After each cleaning a dispensing head is screwed back on its robot, and the needle must come back to its place. This small part centres the head; a separate pin sets its angle, and four screws carry the load.

- Robot's flange to ISO 9409-1: steel recess, 20 mm H7 across (20.000 to 20.021 mm) and 6 mm deep, with a chamfered mouth.
- Head's plate: aluminium, 18 mm thick, lying flat against the flange. It has a blind bore of 16 mm, 9.5 mm deep, concentric with the recess.
- The part stays in the plate for good and must never keep plate and flange apart.
- Sideways play in the recess: 0.03 mm at most.
- Fitted and removed by hand many hundred times.
- 120 a year.

A loose fit would move the needle, and a soft pilot would soon become loose. So this is a stepped pin turned from C45 and blackened. Shank and head are cut in one chucking, which keeps them concentric.

The head is 20 mm h5 (19.991 to 20.000 mm), finished in the same chucking and measured after blackening. In the widest H7 recess, 20.021 mm, the play is 0.03 mm at most. A head of 19.98 mm would have 0.041 mm there, which is 0.011 mm too much. The tightest pair has no play left, but lightly oiled it still slides together by hand. The model below shows the middle of the tolerance, 19.9955 mm. The head is 5 mm long. In a recess 6 mm deep it stops 1 mm short of the floor, so plate and flange always meet face to face. A chamfer of 0.5 mm leads it in by hand.

The shank is 16.02 mm across, a press fit of 0.02 mm in the plate's bore, and 9 mm long. It ends 0.5 mm above the bore's floor, so the shoulder seats on the plate and sets how far the head stands out. The shank's end is chamfered as well, to start it straight in the softer aluminium.

The part in CadQuery (millimetres):

```python
"""Head pilot."""

import cadquery as cq

FLANGE_RECESS = (20, 6)
PILOT_SHANK = (16, 9)
PILOT_HEAD_L = 5

LEAD = 0.5
HEAD_TOLERANCE = 0.009  # 20 h5: 19.991 to 20.000 after blackening, drawn at the middle
TIGHT = 0.02
PILOT_HEAD_D, PILOT_SHANK_D = FLANGE_RECESS[0] - HEAD_TOLERANCE / 2, PILOT_SHANK[0] + TIGHT

result = (
    cq.Workplane("XY")
    .circle(PILOT_HEAD_D / 2)
    .extrude(PILOT_HEAD_L)
    .faces(">Z")
    .chamfer(LEAD)
    .union(
        cq.Workplane("XY")
        .circle(PILOT_SHANK_D / 2)
        .extrude(-PILOT_SHANK[1])
        .faces("<Z")
        .chamfer(LEAD)
    )
)
```
